- One of two pieces that grip a drone's cross tube from above and below, and space the battery box and payload rack from it.
- Datum: the tube's axis. The tube is 25 mm across.
- Box floor 18 mm above the axis, rack 18 mm below.
- M5 bolts run from the rack up into nuts in the box floor, 26 mm to each side of the axis.
- The pair must stay on the tube when box and rack are taken off.
- In a hard landing 625 N presses on the pair.
- Wet and dirty surroundings.
- 960 pieces a year, two to a grip.

I make both pieces alike, so there is one part to machine and store. Each is a 6061 block, 64 by 12 mm, with half of a 25 mm bore. It stops 0.5 mm short of the axis, so the pair close on the tube before they touch each other.

The M5 bolts pass through 5.5 mm holes and clamp box, tube and rack together. For the time when these are off, each piece has a 4.5 mm hole 17 mm to one side and an M4 thread 17 mm to the other. Turned over, each takes its partner's screw. The screw's head sinks 6 mm, below the face that box or rack rests on.

The blocks are milled from flat bar. Over 25 by 12 mm of tube, 625 N is only 2 MPa.

The model, in build123d:

```python
"""Saddle."""

import math
from build123d import *

SPLIT = 0.5  # half the gap of a split clamp
CLEAR = {3: 3.4, 4: 4.5, 5: 5.5, 6: 6.6}  # ISO 273 medium
LEG_D = 25
SADDLE_H = 18
SADDLE_W = 64
SADDLE_T = 12
SADDLE_BOLT = 26
SADDLE_SCREW, SADDLE_SINK_D, SADDLE_SINK = 17, 8, 6
X = Vector(1, 0, 0)
CUT = Mode.SUBTRACT


def outline(*corners):
    """A face in XY through corners (x, y), or (x, y, radius) where they are rounded."""
    points, ends = [Vector(c[0], c[1]) for c in corners], []
    for k, (p, corner) in enumerate(zip(points, corners)):
        if len(corner) < 3 or not corner[2]:
            ends.append((p, None, p))
            continue
        a, b = (points[k - 1] - p).normalized(), (points[(k + 1) % len(points)] - p).normalized()
        half = math.acos(a.dot(b)) / 2
        run = corner[2] / math.tan(half)
        ends.append((p + a * run, p + (a + b).normalized() * (corner[2] / math.sin(half) - corner[2]), p + b * run))
    edges = []
    for (start, middle, end), following in zip(ends, ends[1:] + ends[:1]):
        if middle is not None:
            edges.append(Edge.make_three_point_arc(start, middle, end))
        if (following[0] - end).length > 1e-6:
            edges.append(Edge.make_line(end, following[0]))
    face = Face(Wire(edges))
    return face if face.normal_at().Z > 0 else -face


def oblong(x0, x1, y0, y1, r=0):
    return outline((x0, y0, r), (x1, y0, r), (x1, y1, r), (x0, y1, r))


def rod(at, way, d, length, mode=Mode.ADD):
    add(Solid.make_cylinder(d / 2, length, Plane(origin=at, z_dir=way)), mode=mode)


def bore(at, way, d, depth, lead=0):
    """A hole from at along way, with a lead-in at its mouth."""
    rod(at, way, d, depth, CUT)
    if lead:
        add(Solid.make_cone(d / 2 + lead, d / 2, lead, Plane(origin=at, z_dir=way)), mode=CUT)


def holes(points, d, z0, z1):
    add([Solid.make_cylinder(d / 2, z1 - z0, Plane((x, y, z0))) for x, y in points], mode=CUT)


def along(face, x0, x1, mode=Mode.ADD):
    """Extrudes an end view, drawn as (y, z), from x0 to x1."""
    extrude(Pos(x0, 0, 0) * (Plane.YZ * face), amount=x1 - x0, dir=X, mode=mode)


with BuildPart() as saddle:
    along(oblong(-SADDLE_W / 2, SADDLE_W / 2, SPLIT, SADDLE_H), -SADDLE_T / 2, SADDLE_T / 2)
    bore((-SADDLE_T / 2, 0, 0), X, LEG_D, SADDLE_T)
    holes([(0, -SADDLE_BOLT), (0, SADDLE_BOLT)], CLEAR[5], 0, SADDLE_H)
    holes([(0, SADDLE_SCREW)], CLEAR[4], 0, SADDLE_H)
    holes([(0, SADDLE_SCREW)], SADDLE_SINK_D, SADDLE_H - SADDLE_SINK, SADDLE_H)
    holes([(0, -SADDLE_SCREW)], 4, 0, SADDLE_H)

result = saddle.part
```
